A fan at the rear of a narrow case would draw its own air back through the gaps beside it. An upright circuit board runs past the fan and leaves one gap on each of its sides; this part closes one such gap.
- Board to fan: 6.15 mm. Board to case wall, on the other side: 6.2 mm. The same part must serve both.
- Near the floor the case wall steps in, to 5.35 mm from the board; the step ends about 7 mm above the floor. A hook of the cover reaches in further, to 4.7 mm from the board, 2 to 2.8 mm above the floor and 24 to 28 mm behind the line named below.
- Height between roof and floor: 38.1 mm.
- The fan's flat side runs from 20 to 48 mm behind a line on the board; the board offers a bare strip for fixing from 29 to 35 mm behind that line.
- The gap varies by a few tenths from unit to unit, and the part must slide over the wall and fan during assembly without catching.
- Electrically insulating, flame class V0, warm air.
- Two in each unit: 100,000 a year.

A rigid strip would either leak or jam when the gap varies, so I want a flap that springs. It is 0.4 mm V0 polycarbonate film, cut with a steel-rule die and folded hot.

A 5 mm foot is glued to the board's bare strip. From it a 9 mm flap leans out at 45°. It reaches 9 x sin 45° = 6.4 mm plus the film's thickness, about half a millimetre more than either gap, so it always presses lightly on the wall or the fan.

The part is 37 mm tall, which leaves a slit of about half a millimetre at each end. A part of 38 mm would fill the height, but leave only 0.1 mm in all, while the die cut and the case can each stray by more, so the foot could jam between roof and floor. The flap's free corners are cut off at a slope, 4.5 mm by 7 mm, so they ride over the edges in assembly, clear the cover's hook and take up most of the wall's step; these corners leave a small leak. The outline is symmetrical about its middle, so one part turned over serves both sides of the board.

The model, in FreeCAD:

```python
"""Baffle. A film flap that keeps the fan from drawing its own air back. Its corners slope, to ride over wall and fan.

Drawn lying down: the board's face is z = 0 and y runs along the case's height, from the part's middle.
The fold is at x = 0, 29.3 mm behind the line on the board; the foot runs on to the rear, and the flap leans back towards the line.
"""

import math

import FreeCAD as App
import Part
from FreeCAD import Vector

FILM_T = 0.4
FILM_R = 0.5
BAFFLE_FOOT = 5
BAFFLE_H = 37  # stays clear of roof and floor
FLAP_L = 9
FLAP_ANGLE = 45
FLAP_CORNER = (4.5, 7)


def nearest_edge(shape, point):
    return min(shape.Edges, key=lambda e: e.CenterOfMass.distanceToPoint(point))


# The flap's middle plane: x runs up the flap, the normal points to the outside of the bend
angle = math.radians(FLAP_ANGLE)
flap = App.Placement(
    Vector(0, 0, FILM_T / 2),
    App.Rotation(Vector(0, 1, 0), 180 + FLAP_ANGLE),
)
tip_out = flap.multVec(Vector(FLAP_L, 0, FILM_T / 2))
tip_in = flap.multVec(Vector(FLAP_L, 0, -FILM_T / 2))
miter = FILM_T / 2 * math.tan(angle / 2)

# A bent film seen edge on
profile = [
    (BAFFLE_FOOT, 0),
    (-miter, 0),
    (tip_out.x, tip_out.z),
    (tip_in.x, tip_in.z),
    (miter, FILM_T),
    (BAFFLE_FOOT, FILM_T),
]
points = [Vector(x, -BAFFLE_H / 2, z) for x, z in profile]
baffle = Part.Face(Part.makePolygon(points + points[:1])).extrude(Vector(0, BAFFLE_H, 0))
baffle = baffle.makeFillet(FILM_R + FILM_T, [nearest_edge(baffle, Vector(-miter, 0, 0))])
baffle = baffle.makeFillet(FILM_R, [nearest_edge(baffle, Vector(miter, 0, FILM_T))])

# Sloping corners
for y in (BAFFLE_H / 2, -BAFFLE_H / 2):
    points = [
        Vector(FLAP_L + i * FLAP_CORNER[0], y + k * FLAP_CORNER[1], -FILM_T)
        for i, k in ((1, 0), (0, 1), (-1, 0), (0, -1))
    ]
    corner = Part.Face(Part.makePolygon(points + points[:1])).extrude(Vector(0, 0, 2 * FILM_T))
    corner.Placement = flap
    baffle = baffle.cut(corner)

result = baffle
Part.show(result)
```
